Background: a hip drive for gait training has a planetary gear whose outer, internally toothed member stands still. The drive gives 18 N m at peak, and this member takes a reaction of 16.8 N m, reckoned without losses. Two go into each product, 240 a year.

Datum: its seat on a flat steel retainer; z toward the motor.

- Three planets of 54 teeth, module 0.4, pressure angle 20 degrees, run on a circle of radius 14.4. Their teeth lie from z 0.4 to 6.4.
- Housing bore 64. A thin shield closes the space at z 6.9.
- Four M3 screws come through the housing and the retainer, on radius 29, 90 degrees apart, and end at z 4.5.
- The tightened screws also press the retainer on the output bearing.
- Backlash about 0.06 at each mesh.
- Greased, closed gear case.

The planets' centres lie at 14.4 mm and their pitch radius is 10.8, so this gear's pitch radius is 25.2: 126 teeth of module 0.4.

Each planet pushes on it with 16.8 / 3 / 0.0252 = 222 N. On a 6 mm face, with a cautious form factor of 0.4, that is about 230 MPa at the tooth root. Tempered 42CrMo4 bears this without a hard case. The blank is turned from steel that is already tempered and then broached, so no later heat treatment can pull the thin ring out of round.

It is 6.5 wide, which covers the planets' teeth and stays 0.4 clear of the shield. The outside is 63.96, a sliding fit that centres it in the housing.

The M3 threads are cut in the ring itself, so it needs no nuts. On radius 29 they leave 1.8 mm to the tooth roots and 1.5 mm to the rim.

The model, in CadQuery:

```python
"""Ring gear."""

from math import acos, cos, degrees, pi, radians, sin, tan
import cadquery as cq

SLIP = 0.04
LEAD_IN = 0.4
MODULE = 0.4
SUN_TEETH = 18
PLANET_TEETH = 54
BACKLASH = 0.06
RING_TEETH = SUN_TEETH + 2 * PLANET_TEETH
RING_D = 64
RING_B = 6.5
RING_SCREW_R = 29


def polar(r, angle):
    return (r * cos(radians(angle)), r * sin(radians(angle)))


def gear_outline(teeth, tip, root, thin):
    """Involute teeth, 20 degrees, one of them on +X; tip and root in modules from the pitch circle; thin: taken off each tooth."""
    pitch = MODULE * teeth / 2
    base, r0, r2 = pitch * cos(radians(20)), pitch - root * MODULE, pitch + tip * MODULE
    r1 = (r0 + r2) / 2

    def involute(r):
        return tan(acos(base / r)) - acos(base / r)

    def at(k, r, way):
        half = degrees((pi * MODULE / 2 - thin) / (2 * pitch) + involute(pitch) - involute(r))
        return polar(r, 360 * k / teeth + way * half)

    outline = cq.Workplane("XY").moveTo(*at(0, r0, -1))
    for k in range(teeth):
        if k > 0:
            outline = outline.lineTo(*at(k, r0, -1))
        outline = (
            outline.threePointArc(at(k, r1, -1), at(k, r2, -1))
            .lineTo(*at(k, r2, 1))
            .threePointArc(at(k, r1, 1), at(k, r0, 1))
        )
    return outline.close()


RING_SCREWS = [polar(RING_SCREW_R, 45 + 90 * k) for k in range(4)]


def ring_teeth():
    return gear_outline(RING_TEETH, 1.25, 0.9, -BACKLASH / 2)


def make_ring_gear():
    d, b = RING_D - SLIP, RING_B
    return (
        cq.Workplane("XY")
        .circle(d / 2)
        .extrude(b)
        .faces("<Z")
        .edges()
        .chamfer(LEAD_IN)
        .faces(">Z")
        .workplane(origin=(0, 0, 0))
        .pushPoints(RING_SCREWS)
        .hole(3)
        .cut(ring_teeth().extrude(b))
    )


result = make_ring_gear()
```
